- Stops the piston of a 10 kN electric cylinder softly if it overruns its outward stroke.
- Sits round a 49.96 mm rod that slides through it, inside a 65 mm barrel bore. Two opposite keyways, 12.3 mm wide and 3.5 mm deep, run the length of that bore.
- Its holder has a round seat, 62 mm across and 3 mm deep. From the seat's floor to the piston's flat face is 17 mm at the end of the working stroke; 5 mm of that must stay free.
- Must absorb an estimated 33 J with less than 30 kN, and separately hold a steady 15 kN.
- Light grease, factory temperatures.
- 400 a year, without a mould.

Seventeen millimetres less the 5 mm of free travel leaves a ring 12 mm long. Coil springs of this force would not fit between rod and barrel, so I use solid polyurethane, 95 Shore A. It is turned from tube and parted off, which needs no mould.

The outside is 62.3 mm, so it presses into the 62 mm seat and holds itself. The 52 mm bore clears the rod by 1 mm all round. That leaves about 900 mm² under load, or 17 MPa at 15 kN.

Polyurethane changes shape, not volume, so it needs somewhere to go. The gaps to rod and barrel give it that, and without counting the keyways they fill after about 3.3 mm of squeeze, where it turns nearly solid. I estimate 33 J are absorbed just before that, at 28 kN. The keyways' extra room can only lower that force. A drop test has to confirm it.

CAD program (FreeCAD, mm):

```python
"""Front bumper."""

import FreeCAD as App
import Part
from FreeCAD import Vector

EDGE = 0.5  # lead-in chamfer
BUMPER_T = 12
BUMPER_TIGHT = 0.3
FRONT_BUMPER_D, FRONT_BUMPER_BORE = 62, 52

part = Part.makeCylinder((FRONT_BUMPER_D + BUMPER_TIGHT) / 2, BUMPER_T)
part = part.makeChamfer(EDGE, [e for e in part.Edges if e.CenterOfMass.z < EDGE])
part = part.cut(Part.makeCylinder(FRONT_BUMPER_BORE / 2, BUMPER_T + 2, Vector(0, 0, -1)))

result = part
Part.show(result)
```
